A little Moon rides on an upright steel stem, 1.5 mm thick, which slides up and down as its foot follows a track sloping 5 degrees. You are designing the guide for that stem. Datum: the top face of the 1 mm brass strip that carries the guide round. The strip ends in a 6.5 mm eye with a 2.8 mm hole.

The stem's foot is 9.5 mm below the datum at mid travel and the Moon's centre 28.7 mm above it; both move 2.45 mm either way. The Moon is 6 mm across. Stem and Moon weigh about 0.6 g and must sink by their own weight, with no oil. The Moon should not sway more than 0.5 mm from upright. It is in plain view. 100 pieces a year.

With only 0.6 g to bring the Moon down, the bore must be free: 1.6 mm on a 1.5 mm stem. The length then keeps it upright. The guide reaches from 1 mm below the datum to 8.5 mm above, 9.5 mm in all, so the stem can lean 0.1 / 9.5. At the Moon's highest point, 27.4 mm above the guide's middle, that is 0.3 mm. The top still leaves about 15 mm under the Moon at its lowest.

The sloping track pushes the foot sideways with about 0.3 of the weight. With the foot 11 mm below the guide, the friction this causes in the bore is about 0.2 of the weight, so the stem does not jam.

The guide is turned from free-cutting brass C360, 2.8 mm outside to stay slim. A 2.75 mm spigot enters the strip's hole, and a 4.8 mm flared foot gives the soft solder a face to hold.

The model, in CadQuery:

```python
"""Moon guide."""

import cadquery as cq

GAP = 0.05
SHEET = 1
GUIDE_SPIGOT = 2.8
GUIDE_D = 2.8
GUIDE_FOOT_D = 4.8
GUIDE_H = 8.5
GUIDE_BORE = 1.6

bore, spigot = GUIDE_BORE / 2, (GUIDE_SPIGOT - GAP) / 2
guide = (
    cq.Workplane("XZ")
    .moveTo(bore, -SHEET)
    .lineTo(spigot, -SHEET)
    .lineTo(spigot, 0)
    .lineTo(GUIDE_FOOT_D / 2, 0)
    .lineTo(GUIDE_FOOT_D / 2, 0.5)
    .radiusArc((GUIDE_D / 2, 1.8), 2)
    .lineTo(GUIDE_D / 2, GUIDE_H)
    .lineTo(bore, GUIDE_H)
    .close()
    .revolve(360, (0, 0, 0), (0, 1, 0))
)

result = guide
```
